Each of a drone's four legs meets its skid in a joint made of two shells, and one shape should serve for both. From the point where the axes cross at right angles, the skid is a 20 mm tube running through, and the leg is an 18 mm tube with a 1 mm wall that starts 12 mm away. M3 cross bolts pass through both tubes, square to the plane of the axes: one at the crossing, one 21 mm up the leg. A hard landing sends 200 N down the leg. The ground is 15 mm from the skid's axis. Students land on wet grass, and a bent tube must be replaceable with hand tools. With eight to a craft, 12,000 are needed a year.

Twelve thousand a year and two identical shells point to one moulding tool. The part is symmetric about the leg's axis, so turned over it becomes its own partner. It opens at the face where the halves meet and needs no slides.

The shell is 2.5 mm of PA6-GF30 round both tubes, 40 mm along the skid and 40 mm up the leg. Below the skid it reaches 12.5 mm from the axis, clear of the ground.

The landing load does not hang on the bolts. The leg's end stands on a 1 mm step in the bore: 200 N over the ring of about 53 mm² in both halves is 4 MPa. The bolts stop the tubes from turning and pulling out, and their bosses give flat seats 13 mm from the middle.

Each half stops 0.4 mm short of the parting plane, so two more screws in the ears clamp the tubes before the faces touch.

The model, in OpenSCAD:

```openscad
// Tee half. Two of these join a leg, along y, to a skid, along x; a bolt passes through each tube.

$fn = 96;

DRAFT = 1;
SKID_D = 20;
GEAR_WALL = 1;
LEG_D = 18;
LEG_START = 12;
TEE_WALL = 2.5;
TEE_L = 40;
TEE_H = 40;
TEE_GAP = 0.4;
TEE_EAR_AT = [14, 33];
TEE_EAR_D = 8.4;
TEE_EAR_H = 6;
TEE_PIN_Y = 21;
BOLT_SEAT = 13;
TEE_SCREWS = [[-TEE_EAR_AT[0], TEE_EAR_AT[1]], TEE_EAR_AT];
TEE_BOLTS = [[0, 0], [0, TEE_PIN_Y]];

module along_x(d, l) {
    rotate([0, 90, 0]) cylinder(d = d, h = l, center = true);
}

module along_y(d, l) {
    rotate([-90, 0, 0]) cylinder(d = d, h = l);
}

module ears() {
    hull()
        for (p = TEE_SCREWS)
            translate(p)
                cylinder(r1 = TEE_EAR_D / 2, r2 = TEE_EAR_D / 2 - TEE_EAR_H * tan(DRAFT), h = TEE_EAR_H);
}

module envelope() {
    size = [TEE_L, 2 * TEE_H];
    inset = BOLT_SEAT * tan(DRAFT);
    translate([0, 0, TEE_GAP])
        linear_extrude(BOLT_SEAT, scale = [1 - 2 * inset / size[0], 1 - 2 * inset / size[1]])
            square(size, center = true);
}

module tee() {
    difference() {
        intersection() {
            union() {
                along_x(SKID_D + 2 * TEE_WALL, TEE_L + 2);
                along_y(LEG_D + 2 * TEE_WALL, TEE_H + 1);
                ears();
                for (p = TEE_BOLTS)
                    translate(p)
                        cylinder(r1 = TEE_EAR_D / 2 + 0.2, r2 = TEE_EAR_D / 2 - 0.2, h = BOLT_SEAT);
            }
            envelope();
        }
        along_x(SKID_D, 2 * TEE_L);
        along_y(LEG_D - 2 * GEAR_WALL, TEE_H);
        translate([0, LEG_START, 0]) along_y(LEG_D, TEE_H);
        for (p = concat(TEE_SCREWS, TEE_BOLTS))
            translate(p) cylinder(r = 1.6, h = 3 * BOLT_SEAT, center = true);
    }
}

tee();
```
